One of three corner bases under a 550 kg motion platform, 180 a year, indoors. Measured in mm from the machine's middle, with y negative outward, it takes on both sides of x = 0: two gearbox rails, M10 at (16, −678), (16, −548), (166, −722), (166, −504), dowels 8 m6 at (145, −648), (145, −578); an M24 levelling foot at (244, −474); an M12 anchor stud at (158, −747), 6 kN; a stop block, M8 from below at (201, −743), (225, −743), 4.5 kN; a skid beneath, M8 at (104, −708), (104, −480), (200, −512); and a tie joining the corners, M10 at (28, −355), (169, −288), (114, −383), dowel 8 m6 at (95, −315). A wall needs M10 at (0, −425), (±110, −425). Cranks swing down past the plate beyond x = ±189, between y = −715 and −562.

Nearly everything in the corner takes its position from this plate, so it is one flat piece: 12 mm S355, laser cut, then drilled, reamed and tapped in one jig. The skid closes the underside beneath the gearboxes, so the M10 screws need threads in the plate itself. They engage it by 10 to 12 mm, at least one diameter. The M24 foot gets only half a diameter and needs a lock nut on top.

Dowel holes are reamed to 7.98 mm, so the pins stay in the plate when a gearbox or the tie is lifted off. Stop screws and anchors pass through clear holes of 9 and 14 mm.

The outline draws in to x = ±178 beside each crank, 11 mm short of its space, but the edge slants out toward the stop and leaves only 2 mm at y = −715. It widens again into lobes that carry the stop and anchor on one side and the foot on the other. A 44 × 150 mm window between each pair of rails takes out weight where nothing bears. The plate is powder coated, with the seats under rails, stops and tie left bare.

The model, in build123d:

```python
"""Floor plate."""

import math
from build123d import *

HANDS = (1, -1)  # right and left
CLEAR = {4: 4.5, 5: 5.5, 6: 6.6, 8: 9, 10: 11, 12: 13.5, 24: 26}  # clearance holes
FLOOR_T = 12
FLOOR_OUTLINE = ((0, -772, 45), (70, -728, 60), (108, -735, 40), (156, -784, 28), (235, -755, 8), (235, -728, 4), (192, -728, 8), (178, -692, 60),
                 (178, -556, 8), (240, -548, 40), (282, -498, 40), (270, -443, 36), (224, -430, 8), (200, -395, 20), (200, -270, 10))  # x, y, corner radius
FLOOR_WINDOW = (44, 150)
SOLE_SCREWS = ((104, -708), (104, -480), (200, -512))
ANCHOR, ANCHOR_D = (158, -747), 14  # for the site's M12 studs, 6 kN each: it is anchored as it stands on its feet, between a nut under the skid and one on top of this plate
FOOT = (244, -474)
FOOT_THREAD = 24
INNER_HOLD = (88, 65)
OUTER_HOLD = (62, 109)
DOWEL_AT = (41, 35)
DOWEL_SEAT = 7.98
TIE_SCREW, TIE_DOWEL = (28, -355), (95, -315)  # the dowels set each corner at its 120 degrees
TIE_BAR_R = 290
TIE_BAR_BOLTS = (165, 275)
STOP = (40, 20, 40)
STOP_X = 213
STOP_SCREW_X = 12
BUFFER_H = 30
WALL_SCREWS = ((0, -425), (110, -425), (-110, -425))
GEARBOX_X = 104
HUB_Y = -643
BOLT_X = 60
FOOT_BOLTS_Y = (-35, 95)
CRANK_R = 120
BOSS_D = 70
CRANK_LIMITS = (-102, 58)  # degrees above level, the crank pointing inward; at the lower one it meets its buffer


def sin(degrees):
    return math.sin(math.radians(degrees))


def cos(degrees):
    return math.cos(math.radians(degrees))


def turned(point, degrees):
    x, y = point
    return (x * cos(degrees) - y * sin(degrees), x * sin(degrees) + y * cos(degrees))


def both(points):
    """Each point and its mirror image."""
    return [(m * x, y) for x, y in points for m in HANDS]


def on_side(along, out):
    """A point of the near corner that lies so far along and out on the side next to it."""
    return turned((along, out), -120)


GEARBOX_MIDDLE = HUB_Y + sum(FOOT_BOLTS_Y) / 2
RISER_BOLTS, INNER_HOLES, OUTER_HOLES, DOWEL_HOLES = ([(x, m * y) for m in HANDS] for x, y in ((BOLT_X, (FOOT_BOLTS_Y[1] - FOOT_BOLTS_Y[0]) / 2), INNER_HOLD, OUTER_HOLD, DOWEL_AT))
GEARBOX_BOLTS = both((GEARBOX_X + side * x, GEARBOX_MIDDLE + y) for side, points in ((-1, INNER_HOLES), (1, OUTER_HOLES)) for x, y in points)
RISER_DOWELS, CORNER_DOWELS = both((GEARBOX_X + x, GEARBOX_MIDDLE + y) for x, y in DOWEL_HOLES), both([TIE_DOWEL])
TIE_FIXINGS = both([TIE_SCREW, *(on_side(s, TIE_BAR_R) for s in TIE_BAR_BOLTS)])
STOP_Y = HUB_Y + CRANK_R * cos(CRANK_LIMITS[0]) - BOSS_D / 2 - BUFFER_H - STOP[1] / 2  # the middle of the block
STOP_HOLES = both([(STOP_SCREW_X, 0)])
STOP_SCREWS = both((STOP_X + x, STOP_Y) for x, _ in STOP_HOLES)
FLOOR_TAPS = {8: both(SOLE_SCREWS), 10: [*WALL_SCREWS, *TIE_FIXINGS, *GEARBOX_BOLTS], FOOT_THREAD: both([FOOT])}


def outline(corners):
    """A face through corners (x, y) or (x, y, radius)."""
    with BuildSketch(mode=Mode.PRIVATE) as shape:
        Polygon(*[c[:2] for c in corners], align=None)
        for c in corners:
            if len(c) > 2:
                fillet(shape.vertices().sort_by_distance((c[0], c[1], 0))[0], c[2])
    face = shape.sketch.face()
    return face if face.normal_at().Z > 0 else -face


def symmetric(half):
    """The face whose right half runs through these corners."""
    return outline([*half, *((-c[0], *c[1:]) for c in reversed(half) if c[0])])


def holes(points, d):
    """Round holes in the sketch that is open."""
    with Locations(*points):
        Circle(d / 2, mode=Mode.SUBTRACT)


with BuildPart() as plate:
    with BuildSketch():
        add(symmetric(FLOOR_OUTLINE))
        with Locations(*both([(GEARBOX_X, GEARBOX_MIDDLE)])):
            RectangleRounded(*FLOOR_WINDOW, 10, mode=Mode.SUBTRACT)
        holes(both([ANCHOR]), ANCHOR_D)
        holes(STOP_SCREWS, CLEAR[8])
        holes(RISER_DOWELS + CORNER_DOWELS, DOWEL_SEAT)
        for d, points in FLOOR_TAPS.items():
            holes(points, d)
    extrude(amount=FLOOR_T)

result = plate.part
```
